A housing on a freezer's door carries the display and keys. Datum: its middle on the door; x right, y up, z out, in mm.
- Brackets stand inside it, faces leaning in by 1.5°: at x = ±235 (screw at y = 60) and y = −97 (screws at x = −120, 0, 120), all at z = 13, for 3.5 tapping screws. The lower one lies against the wall from x = −135 to 135.
- Board 280 × 100, front at z = 33.6; holes at (±130, ±42), (−8, −42), (30, −2), for 2.9 × 9.5 tapping screws from behind.
- Displays: 38 × 19 at (−9, 22); 22.5 × 14 at (66, −28), (106, −28).
- Keys 13 square, flush at z = 45: (10, −5), (−25, −29), (9, −29), (108, 33).
- Light pipes 3 thick: x = −107, y = 14 to −14 by 7; x = 57 and 91, y = 16 to −9.5 by 8.5; (79, 32).
- A printed film, 294 × 112, covers the face.
- An air port of 7 bore opens inside, and a buzzer must be heard.
- Wiped with ethanol. 2,000 a year.

So many openings and posts in one shell call for injection moulding, in ABS, which stands a wipe with ethanol. The wall is 3 mm, so the shell is 476 mm over the ends and its face lies at 45 mm, level with the keys. The sides lean by 1.5°, like the brackets, which also frees it from the mould.

Display and key openings are 0.6 mm larger than what passes through them. Six posts behind the face, with bores of about 2.2 mm, take the board's screws directly. A rim 4 mm high surrounds the film and guards its edge.

Air and sound go through two notches, 70 × 6 mm, in the lower rim. They open towards the door, so they need no slide, and they face down, away from spills. Their 840 mm² is far more than the port's 38 mm².

The five screw holes in the side walls would need slides, so they are drilled afterwards.

The model, in build123d:

```python
"""Pod."""

import math
from build123d import *

POD = (476, 200, 45)
POD_T = 3
POD_DRAFT = 1.5
POD_SCREWS = (-120, 0, 120)
POD_END_SCREW, POD_VENTS, POD_VENT = 60, (-175, 175), (70, 6)
OVERLAY = (294, 112, 0.5)
MAIN_DISPLAY, SMALL_DISPLAYS, MAIN_SIZE, SMALL_SIZE = (-9, 22), [(66, -28), (106, -28)], (38, 19), (22.5, 14)
KEYS = [(10, -5), (-25, -29), (9, -29), (108, 33)]
KEY = 13
LAMPS = [(-107, 14 - 7 * k) for k in range(5)] + [(x, 16 - 8.5 * k) for x in (57, 91) for k in range(4)] + [(79, 32)]
PCB_T = 1.6
DISPLAY_Z = 32
LIGHT_PIPE = (3, 10)
DISPLAY_HOLES = [(-130, 42), (-130, -42), (130, 42), (130, -42), (-8, -42), (30, -2)]
CUT, LOW = Mode.SUBTRACT, (Align.CENTER, Align.CENTER, Align.MIN)
FORWARD = Rot(90, 0, 0)
DOWNWARD = Rot(0, 180, 0)


def rods(places, d, length, mode=Mode.ADD):
    with Locations(*places):
        Cylinder(d / 2, length, align=LOW, mode=mode)


def holes(places, d):
    with Locations(*places):
        Hole(d / 2)


def outline(*corners):
    """A polygon; a third number rounds that corner."""
    with BuildSketch() as shape:
        Polygon(*[c[:2] for c in corners], align=None)
        for x, y, r in (c for c in corners if len(c) > 2):
            fillet(shape.vertices().sort_by_distance((x, y, 0))[0], r)
    return shape.sketch


def turned(*profile):
    with BuildPart() as part:
        revolve(Plane.XZ * outline(*profile), Axis.Z)
    return part.part


POD_WALL, POD_EDGES = Rot(-POD_DRAFT, 0, 0) * FORWARD, [Pos(0, -POD[1] / 2), *[Pos(s * POD[0] / 2, POD_END_SCREW) * Rot(0, 0, 90 * s) for s in (1, -1)]]
POD_HOLES = [edge * POD_WALL * Pos(x, 13) for edge, screws in zip(POD_EDGES, (POD_SCREWS, [0], [0])) for x in screws]


def pod_body(wall):
    (w, h, deep), lean = POD, math.tan(math.radians(POD_DRAFT))
    x, flat = w / 2 - wall, 203 - wall / 6
    with BuildPart() as body:
        extrude(Plane.XZ * outline((-x, 0), (x, 0), (x - lean * (33 - wall), 33 - wall * 0.7), (flat, deep - wall), (-flat, deep - wall), (lean * (33 - wall) - x, 33 - wall * 0.7)), h, both=True)
        extrude(Plane.YZ * outline((wall - h / 2, 0), (h / 2 - wall, 0), (h / 2 - wall - lean * deep, deep), (wall + lean * deep - h / 2, deep)), w, both=True, mode=Mode.INTERSECT)
        fillet(body.edges() - body.edges().group_by(Axis.Z)[0], 4 - wall)
    return body.part


def panel_openings(*displays):
    with BuildSketch() as openings:
        for places, (w, h) in displays:
            with Locations(*places):
                Rectangle(w + 0.6, h + 0.6)
        with Locations(*KEYS):
            RectangleRounded(KEY + 0.6, KEY + 0.6, 3.3)
    return openings.sketch


def pod_moulding():
    face, board, (vent, gap) = POD[2], DISPLAY_Z + PCB_T, POD_VENT
    with BuildPart() as pod:
        add(pod_body(0))
        add(pod_body(POD_T), mode=CUT)
        with BuildSketch(Plane.XY.offset(face)):
            RectangleRounded(OVERLAY[0] + 14, OVERLAY[1] + 16, 3.5)
            RectangleRounded(OVERLAY[0] + 8.5, OVERLAY[1] + 10.5, 1, mode=CUT)
        extrude(amount=4, taper=2)
        extrude(Pos(0, 0, face - POD_T) * panel_openings(([MAIN_DISPLAY], MAIN_SIZE), (SMALL_DISPLAYS, SMALL_SIZE)), POD_T, mode=CUT)
        holes(LAMPS, LIGHT_PIPE[0])
        with Locations(*DISPLAY_HOLES):
            add(turned((1.15, board), (3, board), (3.2, face - POD_T), (1.05, face - POD_T)))
        for x in POD_VENTS:  # the relief port breathes and the buzzer sounds through these
            extrude(Plane.XZ.offset(POD[1] / 2 - 5) * Pos(x, 0) * outline((-vent / 2, 0), (vent / 2, 0), (vent / 2 - 0.5, gap), (0.5 - vent / 2, gap)), 6, mode=CUT)
    return pod.part


with BuildPart() as pod:
    add(pod_moulding())
    rods([p * DOWNWARD for p in POD_HOLES], 4, POD_T + 1, CUT)

result = pod.part
```
